This is the middle housing of a 2.9 kW servo motor. It carries the stator, joins two end brackets and sheds the winding's heat. Depths run from its front face.
- Stator stack: 160.25 mm across, 70 mm long, front end at 21; it must stay put under 45.1 N m with the frame at 100 °C.
- Front bracket: spigot 156.97 mm, 7 long, with an O-ring of its own. Rear bracket: face at 122, register 168 mm, 6.5 deep, to be sealed.
- Both brackets: four M10 screws at radius 91.5, at 30° and every 90°, and a 5 mm dowel at 240°, counted anticlockwise from the right as seen from the rear.
- Mounting screws pass outside, at radius 100 on the diagonals; keep 11 mm round each axis free.
- On top: connector box, foot 48 mm square with an O-ring of its own, centre at 87, foot plane 89.7 above the axis, four M4 screws at 13 across and 9.5 along; an earth screw at 79; leads through a 14 mm way at 97.
- Room: 180 mm square. Coolant spray. 6,000 a year.

The section hardly changes along the length, so I extrude it in 6063-T6, which also conducts heat well, and then bore and face it. Four 111 mm arms reach the full 180 mm and hold the M10 threads. Between them the outside drops to R88, which leaves 12 mm to each mounting screw's axis.

The bore is 160 mm from a shoulder at 21 on, so the stack is 0.25 mm tight. At 180 °C the bore grows 0.6 mm and the stack drops in. Cold, the mean hoop stress is 0.25 / 160 × 70,000 = 110 MPa. At 100 °C and mid-tolerance about 0.1 mm of grip is left, enough without a key.

Slots on the sides and below make cooling fins; the outermost are only 3 mm deep, because on each of these faces a screw hole lies beneath one of them. The rear spigot carries an O-ring groove. On top I mill a flat seat 0.3 mm deep and leave it unpainted, so that the box is located and earthed.

The part in FreeCAD (millimetres):

```python
"""Frame. z runs rearward from its front face, and y is up.

STACK_AT, BOX_AT, LEAD_AT, FRAME_AT and FRAME_END count from the motor's flange face, 18 mm further forward.
"""

import FreeCAD as App
import Part
from FreeCAD import Vector
from math import asin, atan2, cos, degrees, hypot, radians, sin, sqrt, tan

SLIP = 0.03  # off the diameter of the rear spigot, which centres the rear bracket
DOWEL_PLAY = 0.2
DRILL_POINT = 140
PITCH = {3: 0.5, 4: 0.7, 5: 0.8, 6: 1, 10: 1.5}
GROOVE_W = 2.7
GROOVE_DEPTH = 1.5
FLANGE = 180
FLANGE_T = 18
BOLT_R = 91.5
BOLT_ANGLE = 30
BOLT_TAPPED = 22
DOWEL = 5
DOWEL_ANGLE = 240
DOWEL_DEPTH = 7
FRAME_AT, FRAME_END = FLANGE_T, 140
FRAME_L = FRAME_END - FRAME_AT
ARM, FRAME_R, FIN_ROOT_R = 111, 88, 86
RIB_PITCH, RIB_GROOVE, RIB_DEPTH = 1.7, 1.0, 0.5
TOP_SLOT_X, TOP_SLOT_W = 31, 5
FIN_PITCH, FIN_SLOT, FIN_SLOTS, FIN_SHALLOW = 9, 4.5, 11, 3  # cooling fins on the sides and below
FRAME_BORE, REAR_SPIGOT, REAR_SPIGOT_L = 157, 168, 6
LEAD_HOLE, LEAD_AT = 14, 115
STATOR_OD = 160
STACK_AT = 39
BOX_AT = 105
BOX = 48
BOX_CORNER = 2.5
BOX_SEAT = 0.3
BOX_PLAY = 0.2
BOX_Y = FLANGE / 2 - BOX_SEAT
BOX_SCREWS = [(x, y) for x in (-13, 13) for y in (-9.5, 9.5)]  # across, and forward of the box's middle
EARTH_SCREW = (0, 8)
FLOOR_TAPPED = 7.1


def polar(r, angle):
    return (r * cos(radians(angle)), r * sin(radians(angle)))


def circle_of(r, count, start=0):
    return [polar(r, start + 360 * k / count) for k in range(count)]


def turned_by(point, angle):
    return polar(hypot(*point), degrees(atan2(point[1], point[0])) + angle)


def outline(points):
    """A closed outline."""
    corners = [Vector(x, y, 0) for x, y in points]
    return Part.Face(Part.makePolygon(corners + corners[:1]))


def revolved(points):
    """A closed outline of (r, z), turned about the z axis."""
    corners = [Vector(r, 0, z) for r, z in points]
    face = Part.Face(Part.makePolygon(corners + corners[:1]))
    return face.revolve(Vector(0, 0, 0), Vector(0, 0, 1), 360)


def pilot_depth(size, tapped):
    """How deep a blind hole is drilled for that much thread."""
    return tapped + 1.6 * PITCH[size]


def blind_hole(d, depth, drill=None, drilled=None):
    """A drilled hole from z = 0 down, opened to d for its first depth."""
    drill, drilled = drill or d, drilled or depth
    steps = [(d / 2, -depth), (drill / 2, -depth)] if drill < d else []
    return revolved([(0, 0), (d / 2, 0), *steps, (drill / 2, -drilled), (0, -drilled - drill / 2 / tan(radians(DRILL_POINT / 2)))])


def tapped_hole(size, tapped):
    return blind_hole(size, tapped, size - PITCH[size], pilot_depth(size, tapped))


def on_face(places, z, front=False):
    """Places for holes in a face at z that looks rearward, or to the front."""
    turn = App.Rotation(Vector(1, 0, 0), 180 if front else 0)
    return [App.Placement(Vector(x, y, z), turn) for x, y in places]


def on_top(places, y):
    """Places (x, z) for holes in a face at y that looks up."""
    turn = App.Rotation(Vector(1, 0, 0), -90)
    return [App.Placement(Vector(x, y, z), turn) for x, z in places]


def put(shape, placements):
    """A copy of the shape at each placement."""
    return [shape.transformed(p.toMatrix()) for p in placements]


def groove(r, z, width, depth):
    return [(r, z), (r - depth, z), (r - depth, z + width), (r, z + width)]


BOLTS = circle_of(BOLT_R, 4, BOLT_ANGLE)
DOWEL_PLACE = polar(BOLT_R, DOWEL_ANGLE)


def ribs_along(start, way, count, inward):
    """Fine grooves, from the first one's middle on."""
    points = []
    for k in range(count):
        for along, deep in ((-RIB_GROOVE / 2, 0), (0, RIB_DEPTH), (RIB_GROOVE / 2, 0)):
            points.append(tuple(start[i] + way[i] * (k * RIB_PITCH + along) + inward[i] * deep for i in (0, 1)))
    return points


def slot_in_face(middle, width, shallow=False):
    """A slot in the face at y = 90, from +x to -x."""
    half, edges = FLANGE / 2, (middle + width / 2, middle - width / 2)
    floor = half - FIN_SHALLOW if shallow else sqrt(FIN_ROOT_R ** 2 - min(map(abs, edges)) ** 2)
    return [(edges[0], half), (edges[0], floor + 0.8), (edges[0] - 0.8, floor), (edges[1] + 0.8, floor), (edges[1], floor + 0.8), (edges[1], half)]


def frame_section():
    """The extrusion's outline: four arms, each with the corner that follows it anticlockwise."""
    half, arm = FLANGE / 2, ARM / 2
    first_rib = TOP_SLOT_X + TOP_SLOT_W / 2 + 1.3
    top = [*ribs_along((first_rib + 9 * RIB_PITCH, half), (-1, 0), 10, (0, -1)), *slot_in_face(TOP_SLOT_X, TOP_SLOT_W)]
    top += [(-x, y) for x, y in reversed(top)]
    middles = [FIN_PITCH * ((FIN_SLOTS - 1) / 2 - k) for k in range(FIN_SLOTS)]
    finned = [p for x in middles for p in slot_in_face(x, FIN_SLOT, abs(x) > 4.5 * FIN_PITCH)]
    root = degrees(asin(arm / FRAME_R))
    wall = [(0.7 - arm, half), (-arm, half - 0.7), *ribs_along((-arm, half - 2), (0, -1), 12, (1, 0)), polar(FRAME_R, 90 + root)]
    step = degrees(RIB_PITCH / FRAME_R)
    arc = [polar(FRAME_R - deep, 135 + k * step + degrees(along / FRAME_R)) for k in range(-4, 5) for along, deep in ((-RIB_GROOVE / 2, 0), (0, RIB_DEPTH), (RIB_GROOVE / 2, 0))]
    corner = [*wall, *arc, *[(-y, -x) for x, y in reversed(wall)]]
    return [turned_by(p, 90 * k) for k in range(4) for p in [*(finned if k else top), *corner]]


STACK_SEAT, FRAME_TOTAL = STACK_AT - FRAME_AT, FRAME_L + REAR_SPIGOT_L
REAR_SPIGOT_R, REAR_GROOVE_AT, FRAME_REACH = (REAR_SPIGOT - SLIP) / 2, FRAME_L + 1.5, 108
FRAME_INSIDE = [(STATOR_OD / 2 + 1, FRAME_TOTAL), (STATOR_OD / 2, FRAME_TOTAL - 1), (STATOR_OD / 2, STACK_SEAT), (FRAME_BORE / 2, STACK_SEAT)]
FRAME_MOUTH = [(FRAME_BORE / 2 + 0.6, 0), (FRAME_BORE / 2, 1.2)]
FRAME_REAR = [(76, FRAME_TOTAL), (REAR_SPIGOT_R - 0.6, FRAME_TOTAL), (REAR_SPIGOT_R, FRAME_TOTAL - 0.6), (REAR_SPIGOT_R, FRAME_L), (FRAME_REACH, FRAME_L)]
on_frame = lambda place: (place[0], BOX_AT - place[1] - FRAME_AT)
BOX_LEAD = (0, BOX_AT - LEAD_AT)


def make_frame():
    frame = outline(frame_section()).extrude(Vector(0, 0, FRAME_TOTAL))
    frame = frame.cut(revolved([(0, FRAME_TOTAL), *FRAME_INSIDE, *FRAME_MOUTH[::-1], (0, 0)]))
    frame = frame.cut(revolved([*FRAME_REAR, (FRAME_REACH, FRAME_TOTAL + 1), (FRAME_REAR[0][0], FRAME_TOTAL + 1)]))
    frame = frame.cut(revolved(groove(REAR_SPIGOT_R + 1, REAR_GROOVE_AT, GROOVE_W, GROOVE_DEPTH + 1)))
    holes = []
    for z, front in ((0, True), (FRAME_L, False)):
        holes += put(tapped_hole(10, BOLT_TAPPED), on_face(BOLTS, z, front))
        holes += put(blind_hole(DOWEL + DOWEL_PLAY, DOWEL_DEPTH + 0.5), on_face([DOWEL_PLACE], z, front))
    # Under the connector box: its seat, its screws, the earth screw and the leads' way
    width = BOX + 2 * BOX_PLAY
    x, z = on_frame((0, 0))
    seat = Part.makeBox(width, BOX_SEAT, width, Vector(x - width / 2, BOX_Y, z - width / 2))
    seat = seat.makeFillet(BOX_CORNER + BOX_PLAY, [e for e in seat.Edges if e.Length < 1])
    frame = frame.cut(seat)
    holes += put(tapped_hole(4, FLOOR_TAPPED), on_top(map(on_frame, [*BOX_SCREWS, EARTH_SCREW]), BOX_Y))
    holes += put(blind_hole(LEAD_HOLE, 12), on_top([on_frame(BOX_LEAD)], BOX_Y))
    for hole in holes:
        frame = frame.cut(hole)
    return frame.removeSplitter()


result = make_frame()
Part.show(result)
```
